This part closes the belly of a small indoor tracked robot and carries its 40 g battery; 60,000 are needed a year. Measured from the floor under the robot's centre, with the front at -y, it fits between side walls at x ±17.5 mm, supports a 34.5 x 52 mm cell at z 5.5 from y -17.4 to 34.6, and meets a screw boss facing down at (0, -22, 5.5), another facing back at (0, 40, 19.3), and the front of a bay wall, at y -19.35 at its foot (z 5.5) and drafted to y -19.5 at z 9.75. It must clear 3 mm rug edges, stay below a charging socket's opening at z 24, let the tracks (15 mm radius about y 27.5, z 15) meet a sill before it does, bear the robot's 3 N if it grounds, and come off with a screwdriver.

The door is a 1.5 mm ABS tray, injection moulded and 34.4 mm wide, which leaves 0.3 mm to each side wall. Its underside is at z 4, 1 mm above the rug edge.

At the tail the tracks reach y 37.7 at that height. The flat belly therefore ends at y 36 and slopes up to z 12, so that a sill meets rubber first. The slope runs into a back wall that rises to z 22.3, below the charging socket.

One countersunk hole faces down and one faces back, each in line with its boss. With screws in two directions the door is held at both ends, and no hook has to flex. Two short ribs at x ±12 stop 0.25 mm from the foot of the bay's front wall and place the door before the screws go in. The rear hole lies across the mould's opening, so a side pin forms it.

CAD program (build123d, mm):

```python
"""Cell door."""

import functools
import math
from build123d import *

WALL = 1.5
FINE_DRAFT = 0.6
CLEAR_D = 2.3
SEAM = 0.3  # between neighbouring covers
POD_IN = 17.5
FLOOR_Z = 4  # ground clearance
BAY_FRONT = -18
BAY_REAR = 40
SLOT_Y = -26
DOOR_SCREW_Y, DOOR_SCREW_Z, DOOR_TOP = -22, 19.3, 22.3  # one screw from below, one from behind
DOOR_HEEL_Y, DOOR_KNEE_Z = 36, 12  # the belly's bevel lies inside the tracks' ends, so that they meet a sill first
Y = Vector(0, 1, 0)
Z = Vector(0, 0, 1)
ON_BASE = (Align.CENTER, Align.CENTER, Align.MIN)
CUT = Mode.SUBTRACT


def slope(degrees):
    return math.tan(math.radians(degrees))


def side_plane(x):
    """The plane at x that faces left: its axes are y and z."""
    return Plane.YZ.offset(x)


def post(at, way, d, length, draft=FINE_DRAFT, mode=Mode.ADD):
    """A round feature of the part being built: d across at its tip, growing by its draft along way."""
    with Locations(Plane(origin=at, z_dir=way)):
        if draft:
            Cone(d / 2, d / 2 + length * slope(draft), length, align=ON_BASE, mode=mode)
        else:
            Cylinder(d / 2, length, align=ON_BASE, mode=mode)


def hole(at, way, d, depth, lead=0.0):
    """A straight hole in the part being built, with a lead-in chamfer at its mouth."""
    post(at, way, d, depth, 0, CUT)
    if lead:
        post(Vector(at) + Vector(way) * lead, -Vector(way), d, lead, 45, CUT)


def panel(plane, u0, u1, v0, v1, radius=0.0):
    """A rectangular sketch on a plane."""
    with BuildSketch(plane) as sketch:
        with Locations(((u0 + u1) / 2, (v0 + v1) / 2)):
            RectangleRounded(u1 - u0, v1 - v0, radius) if radius else Rectangle(u1 - u0, v1 - v0)
    return sketch.sketch


def outline(plane, points):
    with BuildSketch(plane) as sketch:
        with BuildLine():
            Polyline(*points, close=True)
        make_face()
    return sketch.sketch


def door_inside():
    """The cell door's inner face, as (y, z) from the belly up the bevel to the back wall."""
    bevel = math.atan2(DOOR_KNEE_Z - FLOOR_Z, BAY_REAR + WALL - DOOR_HEEL_Y)
    lean = (DOOR_SCREW_Z - DOOR_KNEE_Z) * slope(FINE_DRAFT)
    return [(DOOR_HEEL_Y - WALL * math.tan(bevel / 2), FLOOR_Z + WALL), (BAY_REAR - lean, DOOR_KNEE_Z + WALL * math.tan(math.pi / 4 - bevel / 2))]


@functools.cache
def make_cell_door():
    """The belly, which slopes up at the tail into the bay's back wall."""
    start, half, inside = SLOT_Y + 0.7, POD_IN - SEAM, Plane.XY.offset(FLOOR_Z + WALL)
    heel, knee = door_inside()
    back = 2 * BAY_REAR + WALL - knee[0]
    with BuildPart() as door:
        profile = [(start, FLOOR_Z + WALL), (start, FLOOR_Z), (DOOR_HEEL_Y, FLOOR_Z), (back, DOOR_KNEE_Z), (back, knee[1]), knee, heel]
        extrude(outline(side_plane(0), profile), half, both=True)
        extrude(panel(Plane.XY.offset(knee[1]), -half, half, knee[0], back), DOOR_TOP - knee[1], taper=FINE_DRAFT)
        for way in (1, -1):  # two ribs find the bay's front wall
            extrude(panel(inside, way * 12 - 0.6, way * 12 + 0.6, DOOR_SCREW_Y - 0.5, BAY_FRONT - WALL - 0.1), 2, taper=3)
        hole((0, DOOR_SCREW_Y, FLOOR_Z), Z, CLEAR_D, WALL, 0.85)
        hole((0, BAY_REAR + WALL + 0.05, DOOR_SCREW_Z), -Y, CLEAR_D, WALL + 0.2, 0.9)
    return door.part


result = make_cell_door()
```
